- This part takes the torque of a robot joint's gear to the next link: 200 N m peak, with a tilting moment as large.
- Heights run from the housing's output face, positive toward the gear.
- Output bearing: inner ring 60 mm bore, from 6 to 19. A clamp hub fills the bore from 15 upward and meets this part there.
- Gear: eight M6 screws on a 30 mm circle, first at 22.5°, 15 kN each, heads on this part's side. Two 4 mm dowels at 0° and 180° on a 34 mm circle; their spacing scatters by some tenths.
- Next link: a 104 mm bore, 10.5 deep, mouth at -0.5. Ten radial M4 screws at -5.75, first at 18°, and a slot for a 4 mm pin at 0°.
- A lip seal for a 70 mm shaft runs from 0.2 to 5.2.
- A 17 mm cable tube is bonded in the centre, starting at 7.5.
- 1500 a year.

The M6 heads decide the material. Each presses 15 kN on a ring 10 mm outside and 6.6 inside: 15,000 / 44 = 340 MPa. That would crush 6061, which yields near 276, so I take 7075-T6 at about 500.

Nearly everything is round, so the part is turned, then drilled, with the dowel slots milled. A 59.96 mm pilot centres it in the bearing, a 70 mm land carries the seal, and a 103.9 mm spigot enters the next link. The middle is dished and leaves a 9 mm floor under the screw heads.

The pilot already centres the part, so two tight dowel holes would fight it. The dowels sit in radial slots, 0.02 mm wider than the pin and 0.6 mm longer. About 1.1 mm of metal remains between slot and screw hole.

The rim has ten blind M4 threads 10 mm deep and one pin hole. A small lip in the centre stops the cable tube.

The model, in build123d:

```python
"""Large output flange."""

import math
from types import SimpleNamespace as Sizes
from build123d import *

UPPER_ARM = 420  # J2 to J3
FOREARM = 395  # J3 to J4
POSE = (-19, -2, 70, 112, 25, 0)  # J1 to J6, from the arm standing straight up
JOINT_GAP = 0.5  # between a housing and the link that it turns against
FIT, SPIGOT_FIT = 0.02, 0.05  # off the radius of a pilot, and of a spigot or retainer
NIP = 0.04
LEAD_IN = 0.5
SLOT_PLAY, SLOT_TRAVEL = 0.02, 0.6  # a dowel's room across its slot and along it
LARGE = Sizes(
    name="Large", r=57.5, r_top=58.5, neck_z=65, neck_end=73.5, seam_z=110, top_z=133,
    band=10.5, groove=56, cap_round=9, cap_lip=4.7, cap_wall=2.5,
    ear_r=49, ear_angles=(48, 132, 228, 312), ear=4,
    socket=52, neck_bore=50, neck_m=4, neck_screws=10, neck_screw=12, pin=4, pin_length=10,
    chamber=54.5, sleeve=47.5, pocket_x=43, rear_z=90,
    retainer=55, retainer_t=6, retainer_pcr=50, retainer_m=4, retainer_screws=8, retainer_screw=10,
    seal_in=35, seal_out=39, seal_t=5,
    roller_in=30, roller_out=45, roller_t=13, roller_pcr=37.1, roller=4.9,  # crossed rollers 60 x 90 x 13
    hub_z=15, hub_lip=35.5, hub_lip_t=2, dish=30, dish_z=6, dish_floor=-4.5,
    cup_z=19, cup=31.75, boss=20, boss_bore=10, boss_t=5.3, boss_pcr=15, boss_m=6, boss_screws=8, boss_screw=25, nut_t=7,  # strain wave set 25
    dowel=4, dowel_r=17, dowel_length=20, nose=12.5, nose_seal=19,
    spline=42.5, spline_t=10, spline_pcr=37.5, spline_m=4, spline_screw=16, web_z=51, web_t=7, ratio=120,
    stator=42.5, stator_bore=31.5, stack_z=64.5, stack=16, coil=5, rim=2.2, rotor_bore=25.5, key=6,  # frameless motor 85 x 16
    ball_in=15, ball_out=21, ball_t=7, ball_boss=24.5, wave_in=17.5, wave_t=0.5, wave_h=2, keeper_screw=10,  # bearings 6806
    shaft_bore=9, journal=14, flats=26, ring_m=24, tube=8.5, tube_wall=1.5, steady=11.5, steady_t=4,  # the tube runs in a bearing 6703
    clip_t=1.5, clip_groove=13.3, clip_edge=2.4, clip_back=3.2, clip_lug=4.7, clip_wide=4, clip_gap=4.2, clip_hole=2,  # circlip DIN 471 28 x 1.5
    plate=51.5, plate_z=94, post_r=47, posts=5, post=22, pad=4,
    brake=36, brake_t=14, brake_pcr=32.5, brake_screw=25, brake_sink=0, ring=22, reader_hole=11,
    board=52, notch_x=40.5, notch_w=18, bracket_angle=108, phase_lead=2,
    tube_plug=-2, neck_plug=32, motor_plug=(31, -17.5), brake_plug=(33, 14), encoder_plug=(24, 27),  # mouths of the sockets
)
WRIST = Sizes(
    name="Wrist", r=40.5, r_top=41.3, neck_z=48, neck_end=52.5, seam_z=81, top_z=103,
    band=8.5, groove=39.2, cap_round=7, cap_lip=3.7, cap_wall=2.2,
    ear_r=34, ear_angles=(60, 180, 300), ear=3.2,
    socket=36, neck_bore=34.5, neck_m=3, neck_screws=6, neck_screw=8, pin=3, pin_length=8,
    chamber=38.1, sleeve=33.2, pocket_x=28, rear_z=63.5,
    retainer=39, retainer_t=4, retainer_pcr=35.6, retainer_m=2.5, retainer_screws=8, retainer_screw=8,
    seal_in=27, seal_out=30, seal_t=3,
    roller_in=25, roller_out=33, roller_t=8, roller_pcr=28.75, roller=3.2,  # crossed rollers 50 x 66 x 8
    hub_z=2.5, hub_lip=27.5, hub_lip_t=1.5, dish=30, dish_z=-2.5, dish_floor=-4.5,
    cup_z=6, cup=21.6, boss=13.6, boss_bore=5.5, boss_t=3.6, boss_pcr=9.5, boss_m=5, boss_screws=6, boss_screw=18, nut_t=6,  # strain wave set 17
    dowel=3, dowel_r=11, dowel_length=16, nose=6.5, nose_seal=13,
    spline=30, spline_t=6.5, spline_pcr=27, spline_m=3, spline_screw=12, web_z=34, web_t=6, ratio=100,
    stator=30, stator_bore=21.5, stack_z=45.5, stack=10, coil=4.5, rim=1.8, rotor_bore=16.5, key=4,  # frameless motor 60 x 10
    ball_in=8.5, ball_out=13, ball_t=5, ball_boss=15.8, wave_in=10.7, wave_t=0.3, wave_h=1.4, keeper_screw=8,  # bearings 6803
    shaft_bore=5.5, journal=7.5, flats=14, ring_m=14, tube=5, tube_wall=1, steady=7.5, steady_t=3,  # the tube runs in a bearing 6700
    clip_t=1, clip_groove=7.15, clip_edge=1.4, clip_back=2.2, clip_lug=3.6, clip_wide=3.4, clip_gap=3.3, clip_hole=1.7,  # circlip DIN 471 15 x 1
    plate=36.8, plate_z=66.5, post_r=33.5, posts=4, post=20, pad=3.2,
    brake=25.5, brake_t=12, brake_pcr=22, brake_screw=20, brake_sink=1.3, ring=14, reader_hole=6,
    board=37.2, notch_x=28, notch_w=16, bracket_angle=135, phase_lead=1.6,
    tube_plug=-10, neck_plug=17.5, motor_plug=(19, -15.7), brake_plug=(22, 13.6), encoder_plug=(10, 21),  # mouths of the sockets
)
FLANGE_THREAD = 10
DOWEL_PAIR = (0, 180)
KEEPER_GAP = 0.4
LIP_T = 1.2
RING_T = 3
for j in LARGE, WRIST:
    j.roller_z = j.retainer_t + j.roller_t  # shoulder of the output bearing
    j.spline_z = j.web_z - j.spline_t
    j.wave_z = j.spline_z + 0.5  # wave generator
    j.clip_z = j.wave_z - j.clip_t - 0.1  # its circlip's groove
    j.nut_z = j.cup_z + j.boss_t + j.nut_t  # floor of the shaft seal's seat
    j.dowel_z = j.nut_z - j.dowel_length - 1
    j.lip_z = j.web_z + j.ball_t + j.wave_h  # the front motor bearing floats on its wave washer
    j.boss_z = j.lip_z + 1
    j.rotor_z, j.rotor_t = j.stack_z - 2, j.stack + 4
    j.back_z = j.plate_z - LIP_T - j.ball_t  # the rear one locates the shaft
    j.keeper_pcr = j.ball_out + 4.3
    j.under_z = j.back_z + KEEPER_GAP  # underside of the rear plate
    j.spigot_z = j.under_z - 1.5
    j.hub_top = j.plate_z + 4.3  # of the brake's hub
    j.ring_z = j.plate_z + j.brake_t + 0.5
    j.steady_z = j.ring_z - 0.7 - j.steady_t
    j.reader_z = j.ring_z + RING_T + 0.5
    j.board_z = j.plate_z + j.post
    j.post_angles = [(k + 0.5) * 360 / j.posts for k in range(j.posts)]
BASE_H = 92.5
BASE_TURN = 127  # the cable leaves at the rear left
BOLT_SEAT = 22
FOOT_BOLT = 30
BEND_Z = 46
METRIC = {2.5: (0.45, 2.9, 4.5, 5, 2), 3: (0.5, 3.4, 5.5, 6.2, 2.5), 4: (0.7, 4.5, 7, 7.5, 3), 5: (0.8, 5.5, 8.5, 9.5, 4), 6: (1, 6.6, 10, 11, 5), 8: (1.25, 9, 13, 15, 6)}
DOWN = (Align.CENTER, Align.CENTER, Align.MAX)
CUT = Mode.SUBTRACT


def sin(degrees):
    return math.sin(math.radians(degrees))


def cos(degrees):
    return math.cos(math.radians(degrees))


def polar(r, angles, z=0):
    return [(r * cos(a), r * sin(a), z) for a in angles]


def spaced(count):
    """Even angles that straddle the x axis."""
    return [(k + 0.5) * 360 / count for k in range(count)]


def eased(*corners):
    """A half section from its corners (r, z); a third number chamfers that corner."""
    points = []
    for k, (r, z, *chamfered) in enumerate(corners):
        for other in (corners[k - 1], corners[(k + 1) % len(corners)]) if chamfered else ():
            share = chamfered[0] / math.dist((r, z), other[:2])
            points.append((r + (other[0] - r) * share, z + (other[1] - z) * share))
        if not chamfered:
            points.append((r, z))
    return points


def half_section(points):
    return Face(Wire.make_polygon([(r, 0, z) for r, z in points]))


def radial(r, angle, z):
    """A place on a round face, with z pointing outward."""
    return Rot(0, 0, angle) * Pos(r, 0, z) * Rot(0, 90, 0)


def drilled_depth(m, depth, run_out=3):
    return depth + run_out * METRIC[m][0]


def tapped(m, depth, run_out=3):
    """A blind thread down from each current location, with the tap drill's run-out."""
    Cylinder(m / 2, depth, align=DOWN, mode=CUT)
    Cylinder((m - METRIC[m][0]) / 2, drilled_depth(m, depth, run_out), align=DOWN, mode=CUT)


def bored(d, depth):
    Cylinder(d / 2, depth, align=DOWN, mode=CUT)


def slotted(d, depth, angle=0):
    """A slot down from each current location: its flanks hold a dowel of diameter d, and its length takes up the scatter of the dowel's place."""
    with BuildSketch(mode=Mode.PRIVATE) as slot:
        SlotCenterToCenter(SLOT_TRAVEL, d + SLOT_PLAY, rotation=angle)
    add(Solid.extrude(slot.sketch.face(), (0, 0, -depth)), mode=CUT)


def neck(j):
    """The mouth of a housing's neck, z outward."""
    return Pos(j.neck_end, 0, j.neck_z) * Rot(0, 90, 0)


def rim_places(j, mouth, r):
    return [mouth * radial(r, a, -j.band / 2) for a in spaced(j.neck_screws)]


def pin_place(j, mouth, r):
    return mouth * radial(r, 0, -j.band / 2)


def pin_root(j):
    """Where a spigot's pin ends inside; its other end lies just under the seam ring."""
    return j.groove - 0.6 - j.pin_length


def tap_spigot(j, mouth, bore):
    with Locations(rim_places(j, mouth, j.socket)):
        bored(j.neck_m, j.socket - bore + 0.5)
    with Locations(pin_place(j, mouth, j.socket)):
        bored(j.pin, j.socket - bore + 0.5)


def output_flange_section(j):
    top, low, spigot, shoulder = -JOINT_GAP, -JOINT_GAP - j.band, j.socket - SPIGOT_FIT, j.retainer_t + NIP / 2
    boss = j.hub_z > j.retainer_t  # the pilot enters the bearing, or takes the hub that passes through it
    pilot = [(j.roller_in - FIT, shoulder), (j.roller_in - FIT, j.hub_z, LEAD_IN)] if boss else [(j.roller_in, shoulder, 0.3), (j.roller_in, j.hub_z)]
    return eased((j.dish, low), (spigot, low, LEAD_IN), (spigot, top, 0.3), (j.seal_in, top), (j.seal_in, shoulder, LEAD_IN), *pilot,
                 (j.tube, j.hub_z, LEAD_IN), (j.tube, j.dish_z + 1.5), (j.tube - j.tube_wall, j.dish_z + 1.5), (j.tube - j.tube_wall, j.dish_z, 0.3),
                 (j.boss + 1, j.dish_z), (j.dish, j.dish_floor))


def dowel_spots(j, z):
    """Two dowels clock flange, hub, flexspline and nut ring, and back up the screws. Flange and hub are centred by their pilots, and take the dowels in radial slots."""
    return polar(j.dowel_r, DOWEL_PAIR, z)


BASE_MOUTH = Pos(0, 0, BASE_H)
BEND_MOUTH = Pos(0, 0, -LARGE.band) * Rot(180, 0, 0)
BODY_MOUTH = Rot(180, 0, 0)
BENCH = Pos(0, 0, FOOT_BOLT - BOLT_SEAT)  # the steel bench top that the foot bolts go into
BASE = BENCH * Rot(0, 0, BASE_TURN)


def placed(pose):
    gap, back = Pos(0, 0, JOINT_GAP), Pos(0, 0, -JOINT_GAP)
    o1 = BASE * BASE_MOUTH * gap
    h1 = o1 * Rot(0, 0, 180 + pose[0] - BASE_TURN)
    o2 = h1 * neck(LARGE) * gap
    h2 = o2 * Rot(0, 0, 180 - pose[1])
    h3 = h2 * Pos(UPPER_ARM, 0, 0) * Rot(0, 0, 180)
    o3 = h3 * Rot(0, 0, 180 - pose[2])
    bend = o3 * back * BEND_MOUTH.inverse()
    h4 = bend * Pos(FOREARM, 0, BEND_Z - WRIST.neck_z) * Rot(0, 0, 180)
    o4 = h4 * Rot(0, 0, 180 + pose[3])
    h5 = o4 * back * neck(WRIST).inverse()
    o5 = h5 * Rot(0, 0, pose[4] - 90)
    h6 = o5 * back * neck(WRIST).inverse()
    o6 = h6 * Rot(0, 0, pose[5])
    return [h1, h2, h3, h4, h5, h6], [o1, o2, o3, o4, o5, o6], bend, o6 * back * BODY_MOUTH.inverse()


H, O, BEND, TOOL = placed(POSE)
LARGE.housings, LARGE.outputs, WRIST.housings, WRIST.outputs = H[:3], O[:3], H[3:], O[3:]
LARGE.mouths = [BASE * BASE_MOUTH, *(h * neck(LARGE) for h in H[:3]), BEND * BEND_MOUTH]
WRIST.mouths = [*(h * neck(WRIST) for h in H[3:]), TOOL * BODY_MOUTH]
L = LARGE
j = L

with BuildPart() as flange:
    revolve(half_section(output_flange_section(j)), Axis.Z)
    with Locations(polar(j.boss_pcr, spaced(j.boss_screws), j.hub_z)):
        bored(METRIC[j.boss_m][1], j.hub_z - j.dish_z)
    with Locations(dowel_spots(j, j.hub_z)):
        slotted(j.dowel, j.hub_z - j.dish_z)
    if j is LARGE:
        with Locations(rim_places(j, Pos(0, 0, -JOINT_GAP), j.socket)):
            tapped(j.neck_m, FLANGE_THREAD)
        with Locations(pin_place(j, Pos(0, 0, -JOINT_GAP), j.socket)):
            bored(j.pin, j.socket - pin_root(j))
    else:
        tap_spigot(j, Pos(0, 0, -JOINT_GAP), j.dish)

result = flange.part
```
